Please design the sliding mount for the small motor in a robot's forearm, which drives the wrist's bend axis by belt. Datum: motor shaft, on the forearm's seating face; x toward the wrist, z outward, mm.

The motor has a 38 square flange, a Ø30 pilot 1.9 high and four M3 threads on Ø45, at 45°. It hangs through a window 44 by 41. Four M3 threads in the seating face lie at (−27, ±14) and (33, ±14). A fixed block spans x −53 to −45; an M3 by 16 bolt passes it at z 8.5, its head on the far side, and must draw the mount away from the wrist with up to 80 N. Travel is 1.5 each way.

The pocket runs from x −58 to 42 and y ±22, with a cover about 20 above the seat. Yearly need: 800.

The bolt needs something to pull on, 8.5 mm above the seat. A bent lug gives that without a second piece, so the mount is laser cut from DC01 sheet and bent once; its M3 hole is then tapped and the piece zinc plated.

2 mm sheet just takes the motor's 1.9 mm pilot. Its flat part is 74 by 40 mm and ends at x 40, so 1.5 mm of travel keeps it inside the pocket. The four slots are 3.4 mm wide and 3 mm between end centres.

The lug is 12 mm wide and 12.5 mm high, bent on an inside radius of 2 mm. Its outer face is at x −40, which leaves 5 mm to the block. Under 80 N the bending stress is 80 × 7.5 / (12 × 2² / 6) = 75 MPa, safe for this steel. Its thread has four turns, enough for a tension that the four seating screws then hold.

The model, in build123d:

```python
"""J5 motor plate."""

from math import acos, atan2, cos, degrees, dist, radians, sin
from build123d import *

def polar(radius, angle, centre=(0, 0)):
    return centre[0] + radius * cos(radians(angle)), centre[1] + radius * sin(radians(angle))


def bolt_circle(diameter, count, first=0):
    return [polar(diameter / 2, first + 360 * k / count) for k in range(count)]


def both_sides(*spots):
    return [(x, side * y) for x, y in spots for side in (1, -1)]


def oblong(x0, x1, y0, y1, radius):
    return [(x0 + radius, y0 + radius, radius), (x1 - radius, y0 + radius, radius), (x1 - radius, y1 - radius, radius), (x0 + radius, y1 - radius, radius)]


CLEARANCE = {3: 3.4, 4: 4.5, 5: 5.5, 6: 6.6, 10: 11}
MOTORS = {400: (60, 76, 65, 25, 18, 50, 14, 24.5, 70, 4), 200: (60, 76, 49, 25, 18, 50, 14, 24.5, 70, 4),  # the standard flange of the 60 frame
          100: (38, 50, 56, 16, 12, 30, 8, 17, 45, 3), 50: (38, 50, 40, 11, 13, 30, 8, 17, 45, 3)}  # and of the 38 frame
SMALL_MOTOR_HOLES = bolt_circle(MOTORS[50][8], 4, 45)
SLOT_TRAVEL = 3
SMALL_PLATE = 2
J5_PLATE_HOLES, J5_PLATE_LUG = both_sides((-27, 14), (33, 14)), -40
J5_BOLT_HEIGHT = 8.5


def front_view(x, z=0):
    return Plane((x, 0, z), (0, 1, 0), (1, 0, 0))


def arcs_of(outline, inset=0):
    """Each arc of an outline as (centre, radius, first angle, last angle)."""
    arcs = [(x, y, r - inset) for x, y, r in outline]
    normals = [degrees(atan2(b[1] - a[1], b[0] - a[0]) - acos(round((a[2] - b[2]) / dist(a[:2], b[:2]), 12))) for a, b in zip(arcs, arcs[1:] + arcs[:1])]
    return [((x, y), r, first, first + (last - first) % 360 - 360 * (r < 0)) for (x, y, r), first, last in zip(arcs, normals[-1:] + normals, normals)]


def profile(outline, inset=0):
    ends = [[polar(r, angle, centre) for angle in (first, (first + last) / 2, last)] for centre, r, first, last in arcs_of(outline, inset)]
    edges = []
    for arc, following in zip(ends, ends[1:] + ends[:1]):
        edges.append(Edge.make_three_point_arc(*arc))
        if dist(arc[2], following[0]) > 1e-3:
            edges.append(Edge.make_line(arc[2], following[0]))
    return Face(Wire(edges))


def rods(plane, spots, diameter, start, end):
    return [Solid.make_cylinder(diameter / 2, abs(end - start), Plane(plane.from_local_coords((x, y, min(start, end))), plane.x_dir, plane.z_dir)) for x, y in spots]


def cut(*solids):
    add(list(solids), mode=Mode.SUBTRACT)


def holes(plane, spots, diameter, start, end):
    cut(*rods(plane, spots, diameter, start, end))


ORIGIN = [(0, 0)]


def blank(outline, rounds=(), slots=(), slot_angle=0):
    """A flat with round holes [(spots, diameter)] and tensioning slots [(spots, width)]."""
    with BuildSketch() as sketch:
        add(profile(outline))
        for spots, diameter in rounds:
            with Locations(*spots):
                Circle(diameter / 2, mode=Mode.SUBTRACT)
        for spots, width in slots:
            with Locations(*spots):
                SlotCenterToCenter(SLOT_TRAVEL, width, rotation=slot_angle, mode=Mode.SUBTRACT)
    return sketch.sketch


def bent_lug(root, way, width, height, thickness):
    """A lug that leaves the plate at x = root toward way (1 or -1) and bends up on a radius of one thickness."""
    with BuildPart() as lug:
        with BuildSketch(Plane((root, 0, 2 * thickness), (way, 0, 0), (0, -way, 0))):
            Circle(2 * thickness)
            Circle(thickness, mode=Mode.SUBTRACT)
            Rectangle(2 * thickness, 2 * thickness, align=(Align.MIN, Align.MAX), mode=Mode.INTERSECT)
            with Locations((thickness, 0)):
                Rectangle(thickness, height - 2 * thickness, align=Align.MIN)
            with Locations((0, -thickness)):
                Rectangle(2 * thickness, thickness, align=Align.MAX)
        extrude(amount=width / 2, both=True)
    return lug.part


SMALL_MOTOR_FACE = [(ORIGIN, MOTORS[50][5] + 0.4), (SMALL_MOTOR_HOLES, CLEARANCE[3])]
J5_LUG = (J5_PLATE_LUG + 2 * SMALL_PLATE, -1, 12, J5_BOLT_HEIGHT + 4, SMALL_PLATE)


def j5_plate_blank():
    return blank(oblong(-34, 40, -20, 20, 5), SMALL_MOTOR_FACE, [(J5_PLATE_HOLES, CLEARANCE[3])])


with BuildPart() as sheet:
    extrude(j5_plate_blank(), SMALL_PLATE, dir=(0, 0, 1))
    add(bent_lug(*J5_LUG))
    holes(front_view(J5_PLATE_LUG, J5_BOLT_HEIGHT), ORIGIN, 3, 0, SMALL_PLATE)

result = sheet.part
```
